A stepper's rotor has two cores, each a stack of 24 sheets of 0.5 mm, and this sheet ends each stack; 40,000 are needed a year. The sheet below it has five pegs, 1.52 mm in diameter and 0.25 mm high, evenly spaced on a 25 mm circle from 0°. The outer face must lie flat against a collar or spacer, and the stack must part from the next one in the press. The shaft's seat is 9.04 mm in diameter with a flat 4.12 mm from the axis, facing 90°. The rotor needs 50 teeth and runs in a 35 mm stator bore with 0.1 mm of air all round. Both cores use the same sheets, one core turned over, and their teeth must then stand 3.6° apart.

Where other sheets would have pegs of their own, this one has five plain 1.5 mm holes. They grip the pegs below by 0.02 mm, leave the outer face flat and give the next stack nothing to hold on to. Stamped from 0.5 mm M400-50A, it can share its outline tooling with the rest of the core.

The outside is 34.8 mm, for the 0.1 mm air gap. Fifty gaps, 1.3 mm wide and 1.1 mm deep with round bottoms, leave teeth about 0.9 mm wide.

The bore is 9 mm with a flat at 4.1 mm, so it presses on the shaft by 0.04 mm, and the flat carries the torque. The flat also sets the angle: the tooth pattern stands 1.8° off it, so a core that is turned over stands 1.8° off the other way. That makes the 3.6° without a second die.

The model, in CadQuery:

```python
"""Rotor end lamination."""

import math
import cadquery as cq

SHEET_T = 0.5
DIMPLE_D = 1.5
STATOR_BORE = 35
AIR_GAP = 0.1
ROTOR_TEETH = 50
TOOTH_GAP = 1.3
ROTOR_GAP_DEPTH = 1.1
ROTOR_D = STATOR_BORE - 2 * AIR_GAP
ROTOR_DIMPLES = 5
ROTOR_DIMPLE_CIRCLE = 25
ROTOR_BORE = 9
ROTOR_FLAT = 4.1
CORE_OFFSET = 180 / ROTOR_TEETH  # the teeth stand half of this off the flat, and the front core is turned over

half_flat = math.sqrt((ROTOR_BORE / 2) ** 2 - ROTOR_FLAT**2)

rotor_bore = (
    cq.Workplane("XY")
    .moveTo(half_flat, ROTOR_FLAT)
    .threePointArc((0, -ROTOR_BORE / 2), (-half_flat, ROTOR_FLAT))
    .close()
    .extrude(SHEET_T)
)

tooth_gaps = (
    cq.Workplane("XY")
    .polarArray(ROTOR_D / 2 - ROTOR_GAP_DEPTH + TOOTH_GAP, 90 + CORE_OFFSET / 2, 360, ROTOR_TEETH)
    .slot2D(2 * TOOTH_GAP, TOOTH_GAP)
    .extrude(SHEET_T)
)

dimples = (
    cq.Workplane("XY")
    .polarArray(ROTOR_DIMPLE_CIRCLE / 2, 0, 360, ROTOR_DIMPLES)
    .circle(DIMPLE_D / 2)
    .extrude(SHEET_T)
)

result = (
    cq.Workplane("XY")
    .circle(ROTOR_D / 2)
    .extrude(SHEET_T)
    .cut(rotor_bore)
    .cut(tooth_gaps)
    .cut(dimples)
)
```
